This cover closes the upper front of an indoor robot, from side hatches whose seam lies 107 mm ahead of the robot's middle; 300 a year. With heights from the floor, it is held between the deck's underside at 246 and frame plates at 243.5 by six M4 screws, at 121, 239 and 254 mm forward and 228, 213 and 138 mm to either side, under a deck 528 x 476 mm in plan; it overlaps a lower skirt that measures 545 x 493 mm at its top edge, at 191, with corners of 69 mm radius. The hatches' upper skins end at 181; a 10 mm high light wraps each front corner at 164, a 65 x 22 mm window sits in front at 176, a badge up to 183 mm wide and 34 mm high goes above it, and the cover must take knocks from people and doors. Two frame rails, within 107 mm to either side, rise to the deck's underside and end 253 mm forward; the cover's flange must clear them.

A large, thin shell at 300 a year suits vacuum forming over a single-sided tool, with the openings routed afterwards. ABS, 2.5 mm thick, takes knocks and exactly fills the gap under the deck.

The lower wall is a belt just outside the skirt, leaning about 1 degree so that it leaves the tool. From 204 mm up it slopes in by 12 mm to meet the deck's edge, which gives the badge a flat face. The turn into the flange has a 4 mm radius, since formed sheet can't follow a sharp one.

The belt's lower edge starts at 181 mm beside the hatch and drops to 146 mm toward the front, because lights and window need wall around them. The slanting step has 12 mm radii, and a 1.8 mm bevel runs along the edge.

The flange's screw holes are 5.5 mm for M4, which leaves the forming some play.

The model, in build123d:

```python
"""Front cowl."""

from math import acos, atan2, cos, degrees, pi, radians, sin, sqrt, tan
from build123d import *

LENGTH = 552
WIDTH = 500
HEIGHT = 250
M5_CLEAR = 5.5
CORNER_R, SHELL_T = 73, 2.5
FORMED_R = 4  # where a formed wall meets its flange
CORNER_X, CORNER_Y = LENGTH / 2 - CORNER_R, WIDTH / 2 - CORNER_R
DECK_T = 4
DECK_Z = HEIGHT - DECK_T
BELT_LOW, BELT_HIGH, BELT_KNEES, KNEE_R, BELT_BEVEL = 146, 181, (121, 172), 12, 1.8
COWL_ROWS = [(BELT_LOW, 0), (204, 1.1), (DECK_Z, 13)]  # the belt leans 1 degree for draft
SEAM_X, SEAM_GAP = 107, 0.8
SHELL_X = SEAM_X + SEAM_GAP / 2
FLANGE_INSET, FLANGE_RELIEF = 30, (255, 115)  # the cowl's flange under the deck
LIGHT_Z = 164
LIGHT_H = 10
LIGHT_RUN = 10
SLOT_R = 4
OVAL_W, OVAL_H, OVAL_Z = 65, 22, 176
RIM_R = 51  # the deck's rim screws, from the corners' centres
RIM_SCREWS = [(121, CORNER_Y + RIM_R), (CORNER_X + RIM_R * cos(pi / 4), CORNER_Y + RIM_R * sin(pi / 4)), (CORNER_X + RIM_R, 138)]


def polar(radius, angle):
    return radius * cos(radians(angle)), radius * sin(radians(angle))


def both_sides(half):
    """A closed outline from its half on the +Y side."""
    return [*half, *[(p[0], -p[1], *p[2:]) for p in reversed(half)]]


def rectangle(width, height, radius=0, at=(0, 0)):
    return [(at[0] + sx * width / 2, at[1] + sy * height / 2, radius) for sx, sy in ((1, -1), (1, 1), (-1, 1), (-1, -1))]


def corners(outline):
    """For each corner (x, y) or (x, y, radius) of a closed outline: where its arc starts, its middle, its end, and its radius, negative if it turns right."""
    out = []
    for before, point, after in zip([outline[-1], *outline], outline, [*outline[1:], outline[0]]):
        radius, here = point[2] if len(point) > 2 else 0, Vector(*point[:2])
        back, on = (Vector(*before[:2]) - here).normalized(), (Vector(*after[:2]) - here).normalized()
        half = acos(max(-1, min(1, back.dot(on)))) / 2
        run = radius / tan(half)
        middle = here + (back + on).normalized() * (radius / sin(half) - radius) if radius else here
        out.append((here + back * run, middle, here + on * run, radius if on.cross(back).Z > 0 else -radius))
    return out


def sketch(outline, plane=Plane.XY):
    ends, edges = corners(outline), []
    for (start, middle, end, radius), following in zip(ends, [*ends[1:], ends[0]]):
        if radius:
            edges.append(Edge.make_three_point_arc(start, middle, end))
        if (following[0] - end).length > 1e-6:
            edges.append(Edge.make_line(end, following[0]))
    face = Face(Wire(edges))
    return plane * (face if face.normal_at().Z > 0 else -face)


def strip(line, thickness, radius):
    """The section of bent sheet: its left face follows the open line, and each bend has that inner radius."""
    ways = [(Vector(*b) - Vector(*a)).normalized() for a, b in zip(line, line[1:])]
    near, far = [], []
    for point, into, out in zip(line, [ways[0], *ways], [*ways, ways[-1]]):
        turn, across = into.cross(out).Z, (into + out) * (thickness / (1 + into.dot(out)))
        radii = (0, 0) if abs(turn) < 1e-9 else (radius, radius + thickness) if turn > 0 else (radius + thickness, radius)
        near.append((*point, radii[0]))
        far.append((point[0] + across.Y, point[1] - across.X, radii[1]))
    return near + far[::-1]


def side_view(x):
    """A plane across X whose sketch axes are Y and Z."""
    return Plane.YZ.offset(x)


def inset_at(rows, z):
    (z0, a), (z1, b) = next((pair for pair in zip(rows, rows[1:]) if z <= pair[1][0]), rows[-2:])
    return a + (b - a) * (z - z0) / (z1 - z0)


def lean_at(rows, z):
    return degrees(atan2(inset_at(rows, z + 1) - inset_at(rows, z), 1))


def inner_rows(rows, low, high):
    """The rows of the wall's inside, from low to high."""
    moved = [(z, inset) for z, inset, _ in strip(rows[::-1], SHELL_T, 0)[len(rows):]]
    return [(low, inset_at(moved, low)), *moved[1:-1], (high, inset_at(moved, high))]


def plan(inset):
    return rectangle(LENGTH - 2 * inset, WIDTH - 2 * inset, CORNER_R - inset)


def skin(rows):
    return Solid.make_loft([sketch(plan(inset), Plane.XY.offset(z)).outer_wire() for z, inset in rows], ruled=True)


def formed_skin(rows, floor, radius):
    """A skin that is rounded into its floor, which is its first or its last row."""
    with BuildPart() as body:
        add(skin(rows))
        fillet(body.edges().group_by(Axis.Z)[floor], radius)
    return body.part


def diagonal(side):
    """The plane through a front corner's centre that faces out along its diagonal; its sketch Y is up."""
    return Plane(origin=(CORNER_X, side * CORNER_Y, 0), x_dir=(-side, 1, 0), z_dir=(1, side, 0))


def lens_radius(rows):
    return CORNER_R - inset_at(rows, LIGHT_Z)


def light_slot(rows):
    return rectangle(2 * (lens_radius(rows) + LIGHT_RUN) / sqrt(2) + 0.4, LIGHT_H + 0.1, SLOT_R, (0, LIGHT_Z))


FLANGE_X, FLANGE_Y = LENGTH / 2 - FLANGE_INSET, WIDTH / 2 - FLANGE_INSET
FLANGE_START = [(SEAM_X - 12, FLANGE_Y), (FLANGE_X, FLANGE_Y, CORNER_R - FLANGE_INSET)]
FRONT_FLANGE_CUT = both_sides([*FLANGE_START, (FLANGE_X, FLANGE_RELIEF[1] + 7, 6), (*FLANGE_RELIEF, 6)])
FRONT_BELT = [(SEAM_X - 12, BELT_HIGH), (BELT_KNEES[0], BELT_HIGH, KNEE_R), (BELT_KNEES[1], BELT_LOW, KNEE_R), (BELT_KNEES[1] + 20, BELT_LOW - 1)]  # the step runs out into the level edge
OVAL_CUT = rectangle(OVAL_W + 0.1, OVAL_H + 0.1, OVAL_H / 2 + 0.05, (0, OVAL_Z))


def mirrored_points(points):
    return [(x, side * y) for side in (-1, 1) for x, y in points]


def cowl_body(edge):
    """The front end of the cowl, down to a level bevelled edge."""
    inset = inset_at(COWL_ROWS, edge)
    with BuildPart() as cowl:
        add(formed_skin([(edge, inset + BELT_BEVEL), (edge + BELT_BEVEL, inset_at(COWL_ROWS, edge + BELT_BEVEL)), *COWL_ROWS[1:]], -1, FORMED_R))
        add(formed_skin(inner_rows(COWL_ROWS, edge - 1, DECK_Z - SHELL_T), -1, FORMED_R - SHELL_T), mode=Mode.SUBTRACT)
        split(bisect_by=side_view(SHELL_X))
    return cowl.part


with BuildPart() as cowl:
    add(cowl_body(BELT_LOW))
    step = [*FRONT_BELT, (FRONT_BELT[-1][0], BELT_LOW - 8), (FRONT_BELT[0][0], BELT_LOW - 8)]
    extrude(sketch(step, Plane.XZ), WIDTH, both=True, mode=Mode.SUBTRACT)
    flank = Plane(origin=(0, BELT_BEVEL - WIDTH / 2, BELT_LOW), x_dir=(1, 0, 0), z_dir=(0, *polar(1, 180 - lean_at(COWL_ROWS, BELT_LOW))))
    bevel = Solid.extrude_taper(sketch(step, flank.shift_origin(flank.from_local_coords((0, -BELT_LOW, 0)))), flank.z_dir * 2 * BELT_BEVEL, -45)
    add([bevel, bevel.mirror(Plane.XZ)], mode=Mode.SUBTRACT)
    for side in (-1, 1):
        extrude(sketch(light_slot(COWL_ROWS), diagonal(side)), 2 * CORNER_R, mode=Mode.SUBTRACT)
    extrude(sketch(FRONT_FLANGE_CUT, Plane.XY.offset(DECK_Z)), SHELL_T + 1, both=True, mode=Mode.SUBTRACT)
    extrude(sketch(OVAL_CUT, side_view(LENGTH / 2)), 10, both=True, mode=Mode.SUBTRACT)
    with Locations(*[(x, y, DECK_Z) for x, y in mirrored_points(RIM_SCREWS)]):
        Hole(M5_CLEAR / 2, SHELL_T + 0.5)

result = cowl.part
```
